Close the open side of a toy gearmotor's case, 79.9 x 19.9 mm outside and 77.1 x 17.1 mm inside. Datum is the axle's axis in the joint plane, y toward the axle end, so the case runs from y -60 to 20; depths go inward. The 5.4 mm axle passes through, with its shoulder 1.5 mm deep. Two 1.5 mm gear pins, at y -10 and -19.2, end 1.55 mm deep and need holding; the gear on the second ends at 4.25 mm. The gear on the first must be kept from sliding outward past 10.15 mm. The motor's flat lies 0.15 mm deep from y -29.5 to -48. Posts for 1.6 mm screws end 1.4 mm deep at y 10.2 and at y -56.8, z -6.8. Outside, the next block leaves 1.45 mm. Children pull wheels off the axle with up to 30 N. Yearly need: 60,000.

The wheel pull decides the section. The axle's shoulder pushes on the cover between the two screws: 30 N x 10.2 x 56.8 / 67 = 260 N·mm. A plain 1.4 mm plate, weakened by the bore, would see about 55 MPa. Two ribs, 4 mm high, bring it to about 17 MPa. The plain plate beyond their end sees about 21 MPa, and ABS carries both.

It is moulded, with everything standing on the inner face. Two cross ribs, 4 mm high, enter the case with 0.1 mm play a side and line the cover up sideways before the pins arrive, 2.6 mm short of home. The end pads are only 1.4 mm high and enter after the pins, with the same play; until then the seats' lead-ins guide the cover lengthwise. The pin at y -10 goes into a round 1.52 mm seat. The other gets a slot 0.2 mm longer each way, so small errors in spacing don't jam it. Both have lead-ins.

A slim upright ends 0.1 mm short of the first pin's gear, and low pads keep the motor down. The screw heads are sunk and bear on 1.4 mm pads.

CAD program (CadQuery, mm):

```python
"""Drive cover. The origin is on the axle's axis, 8.55 mm inward of the joint plane: that plane is x = -8.55, and depths run toward +x."""

import cadquery as cq

GRID = 10.0
GAP = 0.05  # every face stands this far inside the grid
HALF = GRID - GAP
EDGE = 0.3
MOULDED_RUN = 0.2
SHELL = 1.4  # wall of the cases
INSIDE = HALF - SHELL
CORNER = SHELL / 2  # radius of the cases' inside corners
DRAFT = 0.6
DRIVE_FRONT = -60.0
DRIVE_BACK = 20.0
DRIVE_STAGES = [(0.4, 8, 36), (0.4, 10, 36), (0.5, 10, 30)]  # module, pinion, wheel: 48.6 to 1
MID_Y = -DRIVE_STAGES[2][0] * sum(DRIVE_STAGES[2][1:]) / 2
CROWN_Y = MID_Y - DRIVE_STAGES[1][0] * sum(DRIVE_STAGES[1][1:]) / 2
CAN_X = -2.4
CAN_Y = -29.5
CAN_FLAT = 12.0
CAN_LONG = 18.6
CROWN_X = -0.1
MID_X = 1.6
CROWN_HUB = 4.2
PILOT_RIBS = (-52.0, 15.0)
COVER_RIB, COVER_RIB_HIGH, COVER_RIB_Z, COVER_RIB_FROM = 1.1, 4.0, 4.6, CAN_Y + 2
DRIVE_PIN = 1.5
PIN_BOSS = 3.6
PIN_SEAT, PIN_SEAT_DEEP, PIN_SEAT_MOUTH, PIN_FLOAT = DRIVE_PIN + 0.02, 3.3, 0.5, 0.2  # in the cover; the crown gear's pin floats this far each way along the line of the two pins
AXLE_D = 5.4
AXLE_SCREW, CORNER_SCREW = (10.2, 0), (DRIVE_FRONT + 3.2, -6.8)  # the first stands close behind the axle and holds the cover against its thrust
DRIVE_SCREWS = [AXLE_SCREW, CORNER_SCREW]
CRADLES = (CAN_Y - 4, CAN_Y - CAN_LONG + 4)
CASE_CLEAR = 1.8
CASE_HEAD = 3.3

front, back, fit = DRIVE_FRONT + GAP, DRIVE_BACK - GAP, INSIDE - 0.1
outer = cq.Workplane("YZ", origin=(-HALF, 0, 0))
inner = cq.Workplane("YZ", origin=(-INSIDE, 0, 0))

cover = (
    outer.center((front + back) / 2, 0)
    .rect(back - front, 2 * HALF)
    .extrude(SHELL)
    .edges("|X or <X")
    .chamfer(EDGE)
)
for start, end in ((front + SHELL + 0.1, front + 6.5), (back - 6.5, back - SHELL - 0.1)):  # both pads are pilots
    pad = inner.center((start + end) / 2, 0).rect(end - start, 2 * fit).extrude(SHELL)
    cover = cover.union(pad.edges("|X").fillet(CORNER))
for y in PILOT_RIBS:  # these find the case before the pins meet their holes
    cover = cover.union(inner.center(y, 0).rect(COVER_RIB, 2 * fit).extrude(COVER_RIB_HIGH, taper=1))
cover = cover.edges("|Y").edges(">X").chamfer(0.6)

start, end = COVER_RIB_FROM, PILOT_RIBS[1]
for s in (-1, 1):  # two ribs carry the push of a hub that is fitted or pulled off
    cover = cover.union(
        inner.center((start + end) / 2, s * COVER_RIB_Z)
        .rect(end - start, COVER_RIB)
        .extrude(COVER_RIB_HIGH, taper=1)
    )
cover = cover.union(inner.circle(COVER_RIB_Z).extrude(SHELL))
cover = cover.union(inner.center(end / 2, 0).rect(end, 2 * COVER_RIB_Z).extrude(SHELL))  # one pad bears the axle's shoulder and the screw's head
for y in CRADLES:  # these keep the motor in its cradles
    cover = cover.union(inner.center(y, 0).rect(3, 8).extrude(CAN_X - CAN_FLAT / 2 + INSIDE))

end = CROWN_X - CROWN_HUB - 0.1
for y in (CROWN_Y, MID_Y):
    cover = cover.union(inner.center(y, 0).circle((PIN_BOSS + 0.2) / 2).extrude(end + INSIDE, taper=1))

# the middle gear's pin locates the cover
mid_seat = cq.Workplane("YZ", origin=(end, MID_Y, 0))
cover = cover.cut(mid_seat.circle(PIN_SEAT / 2).extrude(-PIN_SEAT_DEEP))
cover = cover.cut(
    mid_seat.circle(PIN_SEAT / 2 + PIN_SEAT_MOUTH)
    .workplane(offset=-PIN_SEAT_MOUTH)
    .circle(PIN_SEAT / 2)
    .loft(ruled=True)
)

# the crown gear's, seated deep in the case, ends in a slot with a lead-in
crown_seat = cq.Workplane("YZ", origin=(end, CROWN_Y, 0))
wide = PIN_SEAT + 2 * PIN_SEAT_MOUTH
cover = cover.cut(crown_seat.slot2D(2 * PIN_FLOAT + PIN_SEAT, PIN_SEAT).extrude(-PIN_SEAT_DEEP))
cover = cover.cut(
    crown_seat.slot2D(2 * PIN_FLOAT + wide, wide)
    .workplane(offset=-PIN_SEAT_MOUTH)
    .slot2D(2 * PIN_FLOAT + PIN_SEAT, PIN_SEAT)
    .loft(ruled=True)
)

cover = cover.union(inner.center(MID_Y + 2, 0).rect(1.4, 4).extrude(INSIDE + MID_X - 0.1, taper=DRAFT))  # keeps the middle gear in its track
cover = cover.cut(outer.circle((AXLE_D + MOULDED_RUN) / 2).extrude(2 * SHELL))
cover = cover.cut(outer.pushPoints(DRIVE_SCREWS).circle(CASE_CLEAR / 2).extrude(2 * SHELL))
cover = cover.cut(outer.pushPoints(DRIVE_SCREWS).circle(CASE_HEAD / 2).extrude(SHELL))

result = cover
```
